When a 2.1 kg robot vacuum runs into furniture at 0.28 m/s, two buffers, 15 degrees to either side of its nose, must soften the blow before the sliding bumper reaches its hard stops. Each sits on an upright wall, curved to a radius of about 151 mm, with the bumper's inner face 7.2 mm ahead of it and 8 mm of height free between them; the bumper moves 3.5 mm, and its switches must trip at 1.1 mm without the buffer's resistance. Indoor use, 120,000 a year.

The blow holds ½ x 2.1 x 0.28² = 0.08 J, to be taken in the 2.4 mm of travel left after the switches trip. Firm self-adhesive EVA foam suits this: it needs no seat or screw, bends to the wall's curve, and is cut from sheet on a steel-rule die.

Foam sheet varies by some 0.3 mm. A pad of nominally 6 mm would leave 1.2 mm to the bumper, but one that comes out at 6.3 mm would be touched at 0.9 mm, before the switches trip. The pad is therefore 5.7 ± 0.3 mm thick, adhesive included. It leaves 1.5 mm to the bumper, and at its thickest still 1.2 mm, so it is touched only after 1.1 mm.

At the end of the stroke it is squeezed by 1.9 mm, a third. Such foam then resists with about 0.18 MPa. On 7 x 25 mm that is 32 N, and the two pads take up roughly 0.06 J; at 20 mm long they would take up only 0.05 J. The stops get the small rest.

The height of 7 mm fits the free 8 mm, and corners of 1 mm radius peel less easily.

The part in build123d (millimetres):

```python
"""Bumper buffer. It takes the blow once the switches have tripped, ahead of the guides' stops.
Drawn lying flat: z = 0 is the face glued to the wall, and x runs along the pad's height."""

from build123d import *

ADD = Mode.ADD
DRAFT = 1
BODY_R = 157.5
BUFFER_L = 25
BUFFER_H = 7
BUFFER_T = 5.7  # with its adhesive; a pad 0.3 thicker still clears the bumper until the switches trip


def footed(solid, r):
    """A rib or boss that stands on z = 0, with a fillet round its root."""
    with BuildPart() as part:
        Box(4 * BODY_R, 4 * BODY_R, 1, align=(Align.CENTER, Align.CENTER, Align.MAX))
        add(solid)
        fillet([edge for face in part.faces() for wire in face.inner_wires() for edge in wire.edges()], r)
        split(bisect_by=Plane.XY)
    return part.part


def draw(sketch, root, tip, mode=ADD, draft=DRAFT, edge=0, foot=0):
    """Extrudes a sketch from the height root to the height tip; it narrows toward the tip. edge: the radius round its tip; foot: that round its root."""
    solid = extrude(sketch, amount=abs(tip - root), dir=(0, 0, 1), taper=draft, mode=Mode.PRIVATE)
    if edge:
        solid = solid.fillet(edge, solid.edges().group_by(Axis.Z)[-1])
    if foot:
        solid = footed(solid, foot)
    add(Pos(Z=root) * (solid if tip > root else solid.mirror(Plane.XY)), mode=mode)


def rounded(length, width, r=0, at=(0, 0)):
    with BuildSketch() as sketch:
        with Locations(at):
            RectangleRounded(length, width, r) if r else Rectangle(length, width)
    return sketch.sketch


with BuildPart() as part:
    draw(rounded(BUFFER_H, BUFFER_L, 1), 0, BUFFER_T, draft=0)

result = part.part
```
